- Purpose: a bright nameplate on the outside of a lamp's shade, there for looks; it carries no load beyond wiping and handling.
- Surface beneath: part of a sphere, 93.5 mm in radius, in painted steel 0.38 mm thick.
- Datum: the midpoint between two 2.3 mm holes in that surface, which lie level, 11° either side of it as seen from the sphere's centre (about 36 mm apart).
- Limit below: 9 mm under the datum the surface turns outward into the rim.
- The plate must lie close all over, with no edge to catch a cloth.
- Indoors, slightly warm. 20,000 a year.

A flat plate of this length would stand about 2.6 mm off the sphere at its ends, so the badge is dished to the same 93.5 mm radius. Aluminium 5052-H32, 0.46 mm thick, takes that shallow form. It is blanked, dished, trimmed and pierced, then anodised to stay bright.

The main field is 36 × 17 mm with R2 corners. Its half height of 8.5 mm stays just above the turn toward the rim.

At each end a rounded tongue, 12 mm wide, carries the outline to 44 mm overall. The tongues put about 4 mm of metal between each hole's centre and the end, nearly two hole diameters. The holes are 2.2 mm, for 2 mm aluminium rivets set through plate and shade.

The part in FreeCAD (millimetres):

```python
"""Badge: origin at the sphere's centre, x along the length, z outward; the datum between the holes is at z = DOME_R."""

import FreeCAD as App
import Part
from FreeCAD import Vector

DOME_R = 93.5
BADGE_T, BADGE_L, BADGE_W, BADGE_CORNER_R = 0.46, 36, 17, 2
BADGE_TIP_L = 44
BADGE_TIP_W = 12
RIVET_HOLE_D = 2.2
RIVET_SPREAD = 11

block = Part.makeBox(BADGE_L, BADGE_W, 2 * DOME_R, Vector(-BADGE_L / 2, -BADGE_W / 2, 0))
upright_edges = [e for e in block.Edges if e.BoundBox.ZLength > DOME_R]
block = block.makeFillet(BADGE_CORNER_R, upright_edges)

tip_x = BADGE_TIP_L / 2
tip_r = BADGE_TIP_W / 2
arc_x = tip_x - tip_r
slot = Part.Wire([
    Part.LineSegment(Vector(-arc_x, -tip_r, 0), Vector(arc_x, -tip_r, 0)).toShape(),
    Part.Arc(Vector(arc_x, -tip_r, 0), Vector(tip_x, 0, 0), Vector(arc_x, tip_r, 0)).toShape(),
    Part.LineSegment(Vector(arc_x, tip_r, 0), Vector(-arc_x, tip_r, 0)).toShape(),
    Part.Arc(Vector(-arc_x, tip_r, 0), Vector(-tip_x, 0, 0), Vector(-arc_x, -tip_r, 0)).toShape(),
])
tips = Part.Face(slot).extrude(Vector(0, 0, 2 * DOME_R))
outline = block.fuse(tips).removeSplitter()

# The spheres' poles lie along y, clear of the badge
origin = Vector(0, 0, 0)
y_axis = Vector(0, 1, 0)
dome = Part.makeSphere(DOME_R + BADGE_T, origin, y_axis)
dome = dome.cut(Part.makeSphere(DOME_R, origin, y_axis))
badge = dome.common(outline)

for side in (-1, 1):
    rivet_hole = Part.makeCylinder(RIVET_HOLE_D / 2, 10, Vector(0, 0, DOME_R + BADGE_T - 5))
    rivet_hole.rotate(origin, y_axis, side * RIVET_SPREAD)
    badge = badge.cut(rivet_hole)

result = badge
Part.show(result)
```
